This arm segment of a robot joins a twisting joint to a bending joint whose axis crosses the twist axis at a right angle, 200 mm above the twist joint's parting plane. The bending joint parts in the plane that contains the twist axis. At each end a drive pilots on 110 mm, 9 mm deep, with a 3 mm radial dowel and M3 threads every 18° round its rim, 4.6 mm from the parting plane. The bending drive sits inside the segment and reaches 88 mm behind its plane; the twisting drive's output enters by 46 mm and is 107.4 mm across for the first 31 mm, screw heads included, then 95 mm. A strip of 116.4 mm inside diameter covers each gap and 8 mm of the segment, fixed at the bend and free at the twist. Hands must reach the boards and wires behind the bending drive. The segment carries 114 N m steadily and about 274 N m in an emergency stop. It works indoors, and 200 are needed a year.

The segment has to be stiff, hollow and curved, so I make the outer skin carry the load. At 200 a year, sand-cast A356 with one core suits the shape. The wall is 3.4 mm; at the 100 mm waist, 274 N m gives only 11 MPa (274,000 / (π × 48.3² × 3.4)).

The mouths are cast thicker and bored: 110 mm for the pilot, then 108 mm to a depth of 33 mm, which clears the 107.4 mm output. The shoulder between them sets the depth. A 3.1 mm slot takes each dowel. The twist end has twenty countersunk holes; the bend has seventeen, because the throat of the casting blocks three.

The neck at the bend is 116.4 mm across, with four M2 threads for the strip. At the twist it is 115.8 mm, so the strip clears it by 0.3 mm all round.

The outer corner is cut off flat and opened by a 95 × 108 mm hatch. Its rim is undercut by 1 mm for a snap-on cap. The open corner is the place to test for strength and stiffness.

CAD program (FreeCAD, mm):

```python
"""Link with pitch drive."""

import math
import FreeCAD as App
import Part
from FreeCAD import Vector

X, Y, Z = Vector(1, 0, 0), Vector(0, 1, 0), Vector(0, 0, 1)


def pos(x, y, z):
    return App.Placement(Vector(x, y, z), App.Rotation())


def rot(axis, angle):
    return App.Placement(Vector(), App.Rotation(axis, angle))


def around(count, first=0):
    return tuple((first + 360 * k / count) % 360 for k in range(count))


LINK = 200
LEAD_IN = 0.3
CLEAR = {2: 2.4, 2.5: 2.9, 3: 3.4, 4: 4.5, 5: 5.5, 6: 6.6}  # ISO 273 medium
SUNK_HEAD = 2.24  # ISO 10642: head over thread
DOWEL_D = 3
SKIN_R, WALL, CAST_FILLET = 59, 3.4, 2
LINK_ROWS = (
    (-59, 6, 59, 6, 59), (-59, 16, 59, 16, 59), (-62, 41, 57, 38, 57), (-59, 71, 66, 69, 55), (-25, 94, 80, 109, 50),
    (4, 114, 99, 161, 50), (11, 131, 115, 224, 56), (14, 139, 79, 261, 59), (11, 141, 31, 259, 59), (6, 141, 6, 259, 59),
)
LOFT_STEPS, LOFT_POINTS = 28, 24
END_GAP, SEAT, PILOT_R, STOP_R = 0.3, 9, 55, 54  # a shell's end, from the joint's plane
CORE_R, COLLAR, BORED = 52.5, 12, 33  # the thickened mouth of a shell, which is bored 2 deeper than the wide part of a drive's output reaches
SHELL_ROW = 4.6
SHELL_BOLT_D, SHELL_BOLT_ANGLES = 3, around(20)  # radial, under the ring
THROAT, THROAT_HALF = 90, 20  # no screw can stand here on a pitch face
KEY_AT = 315
KEY_SLOT_W = 3.1
RING_T = 0.8
RING_HALF = 8
RING_PLAY = 0.3
FIXED_NECK_R = SKIN_R - RING_T
FREE_NECK_R = FIXED_NECK_R - RING_PLAY
NECK = RING_HALF + 0.6  # the countersink clears the shoulder
RING_SCREW_D, RING_SCREW_ANGLES = 2, (9, 99, 261, 351)
SEAM_AT = {"base": 108, "pitch": 252, "roll": 180}
CAP_TILT = 23
CAP_OUT = 63.5
CAP_DOWN = 25
CAP_PLANE = pos(0, 0, LINK) * rot(X, CAP_TILT - 90) * pos(0, CAP_DOWN, CAP_OUT)
HATCH_R, HATCH_SPAN, HATCH_RIM, CATCH_LIP, CATCH_GROOVE, CATCH_W = 47.5, 13, 4.5, 3, 1, 3  # under the cap
CAP_KEY_OUT = 2.5
CAP_NOTCH_W = 4.4


def section(*corners):
    """The half section of a round piece, from corners (r, z)."""
    points = [Vector(r, 0, z) for r, z in corners]
    return Part.Face(Part.makePolygon(points + points[:1]))


def annulus(r0, r1, z0, z1):
    return section((r0, z0), (r1, z0), (r1, z1), (r0, z1))


def revolve_at(end, face):
    return face.revolve(Vector(), Z, 360).transformed(end.toMatrix())


def slot(place, span, width, depth):
    """A slot along x, with its round ends' centres span apart, extruded by depth along z."""
    x, r = span / 2, width / 2
    outline = Part.Wire([
        Part.LineSegment(Vector(-x, -r, 0), Vector(x, -r, 0)).toShape(),
        Part.Arc(Vector(x, -r, 0), Vector(x + r, 0, 0), Vector(x, r, 0)).toShape(),
        Part.LineSegment(Vector(x, r, 0), Vector(-x, r, 0)).toShape(),
        Part.Arc(Vector(-x, r, 0), Vector(-x - r, 0, 0), Vector(-x, -r, 0)).toShape(),
    ])
    return Part.Face(outline).extrude(Vector(0, 0, depth)).transformed(place.toMatrix())


def radial(angles, r, z):
    return [rot(Z, a) * pos(r, 0, z) * rot(Y, 90) for a in angles]


def drill(places, d, depth, above=0):
    return [revolve_at(place, annulus(0, d / 2, -depth, above)) for place in places]


def countersink(places, d, depth):
    proud = 0.1
    top, hole = SUNK_HEAD * d / 2 + proud, CLEAR[d] / 2
    profile = section((0, proud), (top, proud), (hole, proud - (top - hole)), (hole, -depth), (0, -depth))
    return [revolve_at(place, profile) for place in places]


ROLL_END = rot(Y, 180)  # where a cartridge lies in a link
PITCH_END = pos(0, 0, LINK) * rot(X, 90) * rot(Z, 180)
PITCH_ANGLES = tuple(a for a in SHELL_BOLT_ANGLES if abs(a - THROAT) > THROAT_HALF)


def blend(rows, u):
    """The row at u, 0 to 1, on the smooth curve that the guide rows steer."""
    spans = len(rows) - 3
    knots = [0, 0, 0, *(k / spans for k in range(spans + 1)), 1, 1, 1]
    first = min(max(int(u * spans), 0), spans - 1)
    near = list(rows[first : first + 4])
    for level in (1, 2, 3):
        for k in range(3, level - 1, -1):
            share = (u - knots[first + k]) / (knots[first + k + 4 - level] - knots[first + k])
            near[k] = [a + (b - a) * share for a, b in zip(near[k - 1], near[k])]
    return near[3]


def spline(points, ways, angles):
    """The smooth cubic through points at even angles, with the derivatives at its two ends."""
    third = (angles[1] - angles[0]) / 3
    poles = [points[0] + ways[0] * third, *points[1:-1], points[-1] - ways[1] * third]
    last = len(points) - 2
    for _ in range(40):  # the inner poles settle where the curve meets the points
        for k in range(1, last + 1):
            before = 1 / 4 if k == 1 else 1 / 6
            after = 1 / 4 if k == last else 1 / 6
            rest = points[k] - poles[k - 1] * before - poles[k + 1] * after
            poles[k] = rest * (1 / (1 - before - after))
    curve = Part.BSplineCurve()
    mults = [4] + [1] * last + [4]
    curve.buildFromPolesMultsKnots([points[0], *poles, points[-1]], mults, angles, False, 3)
    return curve.toShape()


def limb(rows, wall=0):
    """A shell's outer body, or the room that lies a wall inside it: one loft through fanned ovals."""

    def point(u, a):
        y0, z0, y1, z1, half = blend(rows, u)
        share = (1 - math.cos(a)) / 2
        return Vector(half * math.sin(a), y0 + (y1 - y0) * share, z0 + (z1 - z0) * share)

    def inside(u, a, step=1e-5):
        along = {0: Vector(0, 0, 1), 1: Vector(0, -1, 0)}.get(u, point(u + step, a) - point(u - step, a))
        across = point(u, a + step) - point(u, a - step)
        return point(u, a) - across.cross(along).normalize() * wall

    def quarter(u, first, step=1e-3):
        angles = [math.radians(first + 360 * k / LOFT_POINTS) for k in range(LOFT_POINTS // 4 + 1)]
        ways = [(inside(u, a + step) - inside(u, a - step)) * (1 / (2 * step)) for a in (angles[0], angles[-1])]
        return spline([inside(u, a) for a in angles], ways, angles)

    ovals = [Part.Wire([quarter(i / LOFT_STEPS, first) for first in around(4)]) for i in range(LOFT_STEPS + 1)]
    return Part.makeLoft(ovals, True, False, False, 8)


def cut_above(shape, plane):
    block = Part.makeBox(400, 400, 200, Vector(-200, -200, 0))
    return shape.cut(block.transformed(plane.toMatrix()))


def hatch(grow, z, depth):
    """The opening under a cap."""
    return slot(CAP_PLANE * pos(0, 0, z) * rot(Z, 90), HATCH_SPAN, 2 * (HATCH_R + grow), depth)


def cap_notch(depth):
    """In the hatch's rim, for the cap's key."""
    place = CAP_PLANE * pos(0, HATCH_SPAN / 2 + HATCH_R, 0) * rot(Z, 90)
    return slot(place, 2 * CAP_KEY_OUT + 1 - CAP_NOTCH_W, CAP_NOTCH_W, depth)


def collar():
    return section((CORE_R, 0), (SKIN_R - 1, 0), (SKIN_R - 1, -COLLAR - 6), (CORE_R, -COLLAR))


def link_room():
    """The hollow of a link: narrowed at both mouths and under the cap's rim"""
    room = cut_above(limb(LINK_ROWS, WALL), CAP_PLANE * pos(0, 0, -HATCH_RIM))
    normal = CAP_PLANE.Rotation.multVec(Z)
    rim = [
        edge
        for face in room.Faces
        if isinstance(face.Surface, Part.Plane) and abs(face.Surface.Axis.dot(normal)) > 0.99999
        for edge in face.Edges
    ]
    room = room.makeFillet(CAST_FILLET, rim)
    for end in (ROLL_END, PITCH_END):
        room = room.cut(revolve_at(end, collar()))
    return room


def add_neck(link, end, neck_r):
    link = link.cut(revolve_at(end, annulus(0, SKIN_R + 3, -NECK, 0)))
    return link.fuse(revolve_at(end, annulus(0, neck_r, -NECK, -END_GAP))).removeSplitter()


def key_slot(end):
    """The slot that takes a drive's radial dowel."""
    place = end * rot(Z, KEY_AT) * pos((PILOT_R + FIXED_NECK_R) / 2, 0, -SHELL_ROW - DOWEL_D / 2 - 0.3)
    return slot(place, FIXED_NECK_R - PILOT_R + 0.6, KEY_SLOT_W, NECK)


def cut_mouth(link, end, neck_r, angles, seam=None):
    """Pilot bore, stop shoulder, key slot and radial screw holes; on the drive's side also the ring's threads."""
    mouth = (PILOT_R + LEAD_IN, -END_GAP), (PILOT_R, -END_GAP - LEAD_IN), (PILOT_R, -SEAT), (STOP_R, -SEAT), (STOP_R, -BORED)
    link = link.cut(revolve_at(end, section((0, -END_GAP), *mouth, (0, -BORED))))
    link = link.cut(key_slot(end))
    link = link.cut(countersink([end * place for place in radial(angles, neck_r, -SHELL_ROW)], SHELL_BOLT_D, 5))
    if seam is not None:
        places = [end * rot(Z, seam) * place for place in radial(RING_SCREW_ANGLES, neck_r, -SHELL_ROW)]
        link = link.cut(drill(places, RING_SCREW_D, 5, above=1))
    return link


def make_link(drive_at):
    """The "pitch" or the "roll" end holds a drive and carries the ring; in this part it is the "pitch" end."""
    ends = {"roll": (ROLL_END, SHELL_BOLT_ANGLES), "pitch": (PITCH_END, PITCH_ANGLES)}
    neck_r = {name: FIXED_NECK_R if name == drive_at else FREE_NECK_R for name in ends}
    link = cut_above(limb(LINK_ROWS), CAP_PLANE)
    for name, (end, _) in ends.items():
        link = add_neck(link, end, neck_r[name])
    link = link.cut(link_room())
    link = link.cut(hatch(0, 1, -HATCH_RIM - 1.5))
    link = link.cut(hatch(CATCH_GROOVE, -CATCH_LIP, -CATCH_W))
    link = link.cut(cap_notch(-HATCH_RIM - 0.5))
    for name, (end, angles) in ends.items():
        link = cut_mouth(link, end, neck_r[name], angles, SEAM_AT[name] if name == drive_at else None)
    return link


result = make_link("pitch")
Part.show(result)
```
